This is the last gear in the wheel drive of a toy car; it turns the rear half-axle. Each car has two, so 400,000 a year.

Measure x outward from the car's middle plane. The driving pinion is nylon: module 0.5, 10 teeth, 20 degrees, shifted out by 0.3 module. It lies 12.5 mm from the axle, with teeth from x = 20.5 to 26.3. The ratio must be 4:1. On the pinion's shaft a larger wheel of 8.8 mm radius fills x = 18.0 to 20.5.

The steel axle is 2.5 mm thick, with a knurl 2.7 mm across from x = 17.4 to 24.1 and a collar of 3.6 mm from 24.6 to 25.3. Bearing flanges face each other at x = 16.2 and 25.7, and the gear keeps the axle in place between them. The housing leaves a radius of 10.8 mm.

Peak torque is 21 mN m. The gear usually turns at about 400 rpm, in grease.

A ratio of 4:1 from 10 teeth means 40 teeth, on a pitch diameter of 20 mm. They are shifted in by 0.3 module to match the pinion, and the tips reach 20.7 mm.

The pinion is nylon, so this gear is moulded in acetal: unlike plastics wear less on each other. The tooth force is 21 / 10 = 2.1 N. On a face 3 mm wide that bends the teeth with about 4 MPa, so wear matters more than strength.

The toothed wheel lies at x = 21.6 to 24.6, beside the larger wheel on the pinion's shaft. A slim hub of 5.4 mm runs inward past that wheel with 1.0 mm to spare. It lengthens the bore to 8.2 mm, enough for the whole knurl.

A recess in the outer hub takes in the axle's collar, which is the stop for pressing. The hub ends at 16.4 and 25.5, so plastic runs on the flanges, with 0.4 mm of end play.

CAD program (build123d, mm):

```python
"""Axle gear. Its axis is z, and z here is the brief's x: it counts outward from the car's middle plane."""

import cmath
import math
from build123d import *

DRAFT = 0.8
AXLE_PRESS = 2.47


def pair(c):
    return (c.real, c.imag)


def point(axis, u, v, level):
    """(u, v) is (y, z), (x, z) or (x, y) on the plane across that axis; a level is a number or a sloping plane."""
    w = level(u, v) if callable(level) else level
    return Vector({"x": (w, u, v), "y": (u, w, v), "z": (u, v, w)}[axis])


def between(first, second):
    """The solid ruled between two sketches of the same corners."""
    sides = []
    for a, b in zip(first.order_edges(), second.order_edges()):
        p, q, r, s = a @ 0, a @ 1, b @ 1, b @ 0
        flat = a.geom_type == GeomType.LINE and abs((q - p).cross(s - p).normalized().dot(r - p)) < 1e-7
        sides.append(Face(Wire.make_polygon([p, q, r, s])) if flat else Face.make_surface_from_curves(a, b))
    return Solid(Shell([Face(first), Face(second), *sides])).fix()


def post(axis, at, d, start, end, draft=DRAFT):
    """A round boss, d across at start; without draft, a pin or a hole."""
    place, long = Plane(point(axis, *at, start), z_dir=point(axis, 0, 0, end - start)), abs(end - start)
    if not draft:
        return Solid.make_cylinder(d / 2, long, place)
    return Solid.make_cone(d / 2, d / 2 - long * math.tan(math.radians(draft)), long, place)


def bore(axis, at, d, start, end):
    return post(axis, at, d, start, end, 0)


def lead_in(axis, at, d, mouth, inward):
    """The chamfer at the mouth of a hole."""
    return post(axis, at, d + 0.8, mouth - 0.1 * inward, mouth + 0.45 * inward, 45)


def pin_hole(axis, at, d, mouth, end):
    """The hole for a pin, with its lead-in."""
    return [bore(axis, at, d, mouth, end), lead_in(axis, at, d, mouth, math.copysign(1, end - mouth))]


def cut(*solids):
    add(list(solids), mode=Mode.SUBTRACT)


FINE = 0.5
BACKLASH = 0.14
DRIVE_IDLER_TEETH = (34, 10)
AXLE_TEETH = 40
SHIFT = {9: 0.4, 10: 0.3}  # the small wheels are shifted out, their mates in by as much
AXLE_HUB_X = (16.4, 25.5)
AXLE_GEAR_X = (21.6, 24.6)
AXLE_COLLAR_D, AXLE_COLLAR_X = 3.6, (AXLE_GEAR_X[1], 25.3)  # the axle gear is pressed up to it


def gear_outline(module, count, shift, z, less=0.0):
    """Involute teeth of 20 degrees, one of them along +x, smaller all round by less."""
    pitch, pressure = module * count / 2, math.radians(20)
    base, root, tip = pitch * math.cos(pressure), pitch + module * (shift - 1.25) - less, pitch + module * (shift + (0.85 if count < 12 else 1)) - less
    involute = lambda r: math.tan(a := math.acos(min(base / r, 1))) - a
    half = lambda r: (module * (math.pi / 2 + 2 * shift * math.tan(pressure)) - BACKLASH / 2) / (2 * pitch) + involute(pitch) - involute(r) - less / base
    start = max(base, root)
    edges = []
    for k in range(count):
        at = lambda r, side, k=k: Vector(*pair(cmath.rect(r, 2 * math.pi * k / count + side * half(r))), z)
        radii = (start, start + 0.45 * (tip - start), tip)
        edges += [Edge.make_line(at(root, -1), at(start, -1))] if start > root else []
        edges += [Edge.make_three_point_arc(*(at(r, -1) for r in radii)), Edge.make_line(at(tip, -1), at(tip, 1)), Edge.make_three_point_arc(*(at(r, 1) for r in radii[::-1]))]
        edges += [Edge.make_line(at(start, 1), at(root, 1))] if start > root else []
        edges.append(Edge.make_line(at(root, 1), at(root, -1, k + 1)))
    return Wire(edges)


def teeth(module, count, shift, z0, z1, draft=0.0):
    foot = gear_outline(module, count, shift, z0)
    if draft:
        return between(foot, gear_outline(module, count, shift, z1, (z1 - z0) * math.tan(math.radians(draft))))
    return Solid.extrude(Face(foot), (0, 0, z1 - z0))


def hub(d, root, end):
    return post("z", (0, 0), d, root, end, 0.6)


with BuildPart() as gear:
    add([teeth(FINE, AXLE_TEETH, -SHIFT[DRIVE_IDLER_TEETH[1]], *AXLE_GEAR_X), hub(5.4, AXLE_GEAR_X[0], AXLE_HUB_X[0]), hub(5.7, AXLE_GEAR_X[1], AXLE_HUB_X[1])])
    cut(*pin_hole("z", (0, 0), AXLE_PRESS, AXLE_COLLAR_X[0], AXLE_HUB_X[0]), bore("z", (0, 0), AXLE_COLLAR_D + 0.3, AXLE_COLLAR_X[0], AXLE_HUB_X[1]))

result = gear.part
```
